A 60 kg traction battery stands in a cradle in the truck's body. Two small ties hold its top to the bulkhead beside it, and come off whenever the battery is changed.

- The bulkhead's top edge and the battery's top are level. Each has an M8 thread for the tie, and the two are 45 mm apart.
- The bulkhead is 20 mm thick, with its thread in the middle of the edge.
- The battery may sit up to 1 mm off its place.
- M8 × 20 socket screws are used; both threads are at least 16 mm deep.
- 40 mm of height is free above.
- In a collision of 2 g each tie takes 600 N, in any direction.
- Bare hands handle it, in a dry battery bay.

600 a year.

Both threads are level, so a flat plate with two holes does it: no fold, and no way to fit it wrong. It is laser-cut from S355, 73 × 40 mm.

The worst case is the battery trying to lift, which bends the tie about the bulkhead's screw. At 6 mm thick, with 31 mm of steel left beside the hole, 600 N × 45 mm / 186 mm³ = 145 MPa. At 3 mm it would be four times that and would yield. Under a 20 mm screw, 6 mm also leaves 14 mm of thread in use, short of both threads' ends.

The holes are 9 mm, so each screw has 0.5 mm all round, and together they take up the battery's 1 mm. Corners have a 6 mm radius. I tumble the pieces to take the edge off for bare hands, then zinc-plate them.

CAD program (CadQuery, mm):

```python
"""Battery strap."""

import cadquery as cq

CLEAR = {3: 3.4, 4: 4.5, 5: 5.5, 6: 6.6, 8: 9, 10: 11, 12: 13.5, 16: 17.5}  # ISO 273, medium
STRAP_PITCH = 45
STRAP_T = 6

strap = (
    cq.Workplane("XY", origin=(STRAP_PITCH / 2, 0, 0))
    .rect(STRAP_PITCH + 2 * 14, 40)
    .extrude(STRAP_T)
    .edges("|Z")
    .fillet(6)
    .faces(">Z")
    .workplane(origin=(0, 0, STRAP_T))
    .pushPoints([(0, 0), (STRAP_PITCH, 0)])
    .hole(CLEAR[8])
)

result = strap
```
